The shaft of this external-rotor fan only carries the rotor; the drive torque goes straight from rotor to wheel. Measure z from the fan's mounting face.

- Locating bearing, 20 × 47 × 14 mm: z 12 to 26, inner ring held both ways.
- Floating bearing, 25 × 47 × 12 mm: z 126 to 138, fitted from the flange end, inner ring stopped on the inlet side.
- Steel hub bush, bore 25 H7, 28 long: z 158 to 186, stopped at z 158 and held for good.
- Stator tube: bore 41 between the bearings.
- Rear flange: keep beyond z 4.

The rotor weighs 12 kg with its centre at about z 98, and hangs on the bush. A spring adds 200 N along the axis. The air gap, z 48 to 123, is 0.5 mm. Speed is 1,380 rpm, the inner rings turn with the shaft, and 2,000 are needed a year.

Stiffness matters more than strength here, because the rotor hangs on the end beyond both bearings. I turn the shaft from C45 and grind the three seats between centres.

The seats for the bearings are 0.01 mm over size, since rings that turn with the shaft must be tight. The bush seat is 25.05 mm, a firm press. Between the bearings the shank is 24.8 mm, so the floating bearing slides over it freely and grips only on its own seat. A 29 mm collar from z 138 to 158 stops that bearing on one side and the bush on the other.

The locating bearing sits between the step at z 26 and a standard circlip in a 19 × 1.3 mm groove. Shallow reliefs at the shoulders let the grinding wheel run out. The rotor's weight bends the shaft by less than 0.01 mm at the far end of the air gap. The magnetic pull comes on top and is to be tested.

The part in OpenSCAD (millimetres):

```openscad
// Shaft.

$fn = 96;

END_D = 20;
END_W = 14;
END_Z = 12;
SHAFT_D = 25;
FLOAT_W = 12;
FLOAT_Z = 126;
SHAFT_Z = 7.5;
SHANK_D = 24.8;
SHOULDER_D = 29;
RELIEF = 0.2;
CENTRE_DRILLED = 3.5;
GROOVE_D = 19;
GROOVE_W = 1.3;
PRESS = 0.05;  // interference of the press fits
LEAD_IN = 0.5;  // chamfer of the press fits
RACE_PRESS = 0.01;
BUSH_Z = 158;
BUSH_L = 28;
BUSH_END = BUSH_Z + BUSH_L;

// [root diameter, z]
SHAFT_GROOVES = [
    [GROOVE_D, END_Z - GROOVE_W],                         // circlip groove
    [END_D - 2 * RELIEF, END_Z + END_W - GROOVE_W],       // relief at the locating bearing
    [SHAFT_D - 2 * RELIEF, FLOAT_Z + FLOAT_W - GROOVE_W], // relief at the floating bearing
    [SHAFT_D - 2 * RELIEF, BUSH_Z]                        // relief at the bush
];

near = (END_D + RACE_PRESS) / 2;
far = (SHAFT_D + RACE_PRESS) / 2;
seat = (SHAFT_D + PRESS) / 2;
shank = SHANK_D / 2;
shoulder = SHOULDER_D / 2;
near_end = END_Z + END_W;
far_end = FLOAT_Z + FLOAT_W;
centre = CENTRE_DRILLED * tan(30);

// A half section (r, z) to revolve, with the lead-ins and the centre holes.
module section() {
    polygon([
        [0, SHAFT_Z + CENTRE_DRILLED],
        [centre, SHAFT_Z],
        [near - LEAD_IN, SHAFT_Z],
        [near, SHAFT_Z + LEAD_IN],
        [near, near_end],
        [shank, near_end],
        [shank, FLOAT_Z - 2],
        [far, FLOAT_Z],
        [far, far_end],
        [shoulder, far_end],
        [shoulder, BUSH_Z],
        [seat, BUSH_Z],
        [seat, BUSH_END - LEAD_IN],
        [seat - LEAD_IN, BUSH_END],
        [centre, BUSH_END],
        [0, BUSH_END - CENTRE_DRILLED]
    ]);
}

module shaft() {
    rotate_extrude()
        difference() {
            section();
            for (groove = SHAFT_GROOVES)
                translate([groove[0] / 2, groove[1]])
                    square([(SHOULDER_D - groove[0]) / 2, GROOVE_W]);
        }
}

shaft();
```
